An oil diffusion pump hangs under the valve of a coating chamber. This part joins the pump's neck to the valve and carries the seal between them.

- Valve face: flat, 229 mm outside, 150 mm bore, eight 18 mm holes on a 191 mm circle. No hole lies on the pump's two main axes.
- Seal: one AS568-258 ring, 152 mm inside and 3.53 mm thick. It needs 20 to 28% squeeze, with the metal faces touching.
- Neck: a stainless 304 sheet tube, 153 mm outside and 150 mm inside. Its upper end lies 6 mm below the valve face. The joint must be vacuum-tight and leave no step in the bore.
- Load: the pump's weight, at most 18 kg, and 1 bar from outside.
- Inside: vacuum to 1 × 10⁻⁸ mbar, with traces of silicone oil.
- Quantity: 300 a year.

The valve fixes the outline, the bore and the bolt circle, so the work lies in the seal and the neck joint. I cut a ring from 304 plate, because it welds to the 304 neck, and turn it to 13 mm thick, with 1 mm more left on the valve face until the neck is welded in.

The neck enters a socket from below, 7 mm deep and 153.6 mm wide. That gives sheet metal 0.3 mm of play a side, and the 150 mm bore runs on without a step if the neck is centred before welding; pushed to one side, it would leave one of 0.3 mm. The weld runs all round inside the bore and is dressed flush. A weld outside only would leave air trapped in the socket's gap, to leak slowly into the vacuum.

The groove is 2.7 mm deep, which squeezes the ring by (3.53 − 2.7) / 3.53 = 24%. Its inner wall is 154 mm across, so the 152 mm ring is slightly stretched and grips it. At 4.6 mm wide the groove has 12.4 mm² for 9.8 mm² of rubber, so the faces can close. Between the groove's floor and the level of the socket's floor 3.3 mm remains.

The valve face and its groove are turned last, after the neck is welded in, since welding heat would warp a finished seal face. The bolt holes stay 4.9 mm clear of the groove.

The model, in build123d:

```python
"""Inlet flange."""

from build123d import *

FLANGE_D = 229
FLANGE_T = 13
BORE = 150
BOLTS, BOLT_D, BOLT_CIRCLE = 8, 18, 191
GROOVE_D = 154
GROOVE_W = 4.6
GROOVE_DEEP = 2.7
SOCKET_DEEP, EDGE = 7, 0.5  # the neck's seat in the flange; broken edges
SEAT = 0.3
WALL = 1.5
R_IN, R_OUT = BORE / 2, BORE / 2 + WALL
ON_BASE, HANGING = (Align.CENTER, Align.CENTER, Align.MIN), (Align.CENTER, Align.CENTER, Align.MAX)

with BuildPart() as flange:
    Cylinder(FLANGE_D / 2, FLANGE_T, align=HANGING)
    Hole(R_IN)
    chamfer(flange.edges().filter_by(GeomType.CIRCLE), EDGE)
    with Locations((0, 0, -FLANGE_T)):
        Cylinder(R_OUT + SEAT, SOCKET_DEEP, align=ON_BASE, mode=Mode.SUBTRACT)
    with BuildSketch():
        Circle(GROOVE_D / 2 + GROOVE_W)
        Circle(GROOVE_D / 2, mode=Mode.SUBTRACT)
    extrude(amount=-GROOVE_DEEP, mode=Mode.SUBTRACT)
    with PolarLocations(BOLT_CIRCLE / 2, BOLTS, 180 / BOLTS):
        Hole(BOLT_D / 2)

result = flange.part
```
